This piece ends the sounding length of six guitar strings at the bridge. It stands on a flat 3 mm steel plate, and its crown must be 9 mm above that plate. Two M3 × 8 countersunk screws hold it from below, 20.6 mm either side of centre; they pass through the plate and reach 5 mm into the piece.

From the bass side, the strings are 0.91, 0.76, 0.61, 0.56, 0.46 and 0.38 mm thick, at 10.3 mm pitch about the centre line. Each carries up to 125 N. They climb from behind at 48 degrees to the plate and leave level toward the nut. All six tops must lie in one plane, 0.1 mm above the crown, because a straight steel bar rides on them.

The strings must not creep sideways when plucked, and they are earthed through this piece. Sweat reaches it. There is one in each instrument, 3,000 a year.

A round bar gives each string a smooth bend and one clear point of departure, at the crown. I use 10 mm free-cutting brass, 64 mm long, with a flat milled 1 mm into the underside to make the height 9 mm. Brass also earths the strings.

Both ends of a string pull at a tangent to the bar, so their resultant passes through its axis, about 24 degrees off vertical. It meets the foot 1.8 mm forward of centre. The flat reaches 3 mm, so the saddle does not tip.

Each string has a groove of 0.5 mm radius turned round the bar, from about 0.3 mm deep for the thinnest to 0.8 mm for the thickest. That levels the tops and stops sideways creep. Two M3 threads enter from below at 20.6 mm either side of centre, midway between strings, so they stay clear of the grooves.

The model, in OpenSCAD:

```openscad
// Saddle. Its origin lies on the rod's axis.

$fn = 96;
eps = 0.01;

GAUGES = [0.91, 0.76, 0.61, 0.56, 0.46, 0.38];  // C6 set
SADDLE_PITCH = 10.3;
ROW = [2.5, 1.5, 0.5, -0.5, -1.5, -2.5];
PROUD = 0.1;  // string tops over the saddle
SADDLE_D = 10;
SADDLE_H = 9;
SADDLE_L = 64;
GROOVE_R = 0.5;
SADDLE_CHAMFER = 0.5;
SADDLE_HOLES = [[0, 20.6], [0, -20.6]];
SADDLE_TAP = 5.8;
SADDLE_DRILL = 6.6;

flat = SADDLE_D / 2 - SADDLE_H;

module slot(length, d) {
    hull()
        for (s = [-1, 1])
            translate([s * (length - d) / 2, 0])
                circle(d = d);
}

// half section of the rod, its axis along y
module rod_profile() {
    r = SADDLE_D / 2;
    l = SADDLE_L / 2;
    c = SADDLE_CHAMFER;
    polygon([[0, -l], [r - c, -l], [r, c - l], [r, l - c], [r - c, l], [0, l]]);
}

// each groove as deep as brings its string's top level
module grooves() {
    for (i = [0 : len(ROW) - 1])
        translate([SADDLE_D / 2 + PROUD - GAUGES[i] + 3 / 2, ROW[i] * SADDLE_PITCH])
            slot(3, 2 * GROOVE_R);
}

module saddle() {
    difference() {
        rotate([-90, 0, 0])
            rotate_extrude()
                difference() {
                    rod_profile();
                    grooves();
                }

        // below the flat
        translate([-SADDLE_D, -SADDLE_L, flat - SADDLE_D])
            cube([2 * SADDLE_D, 2 * SADDLE_L, SADDLE_D]);

        for (p = SADDLE_HOLES)
            translate([p[0], p[1], flat - eps]) {
                cylinder(r = 1.5, h = SADDLE_TAP + eps);  // M3
                cylinder(r = 1.25, h = SADDLE_DRILL + eps);
            }
    }
}

saddle();
```
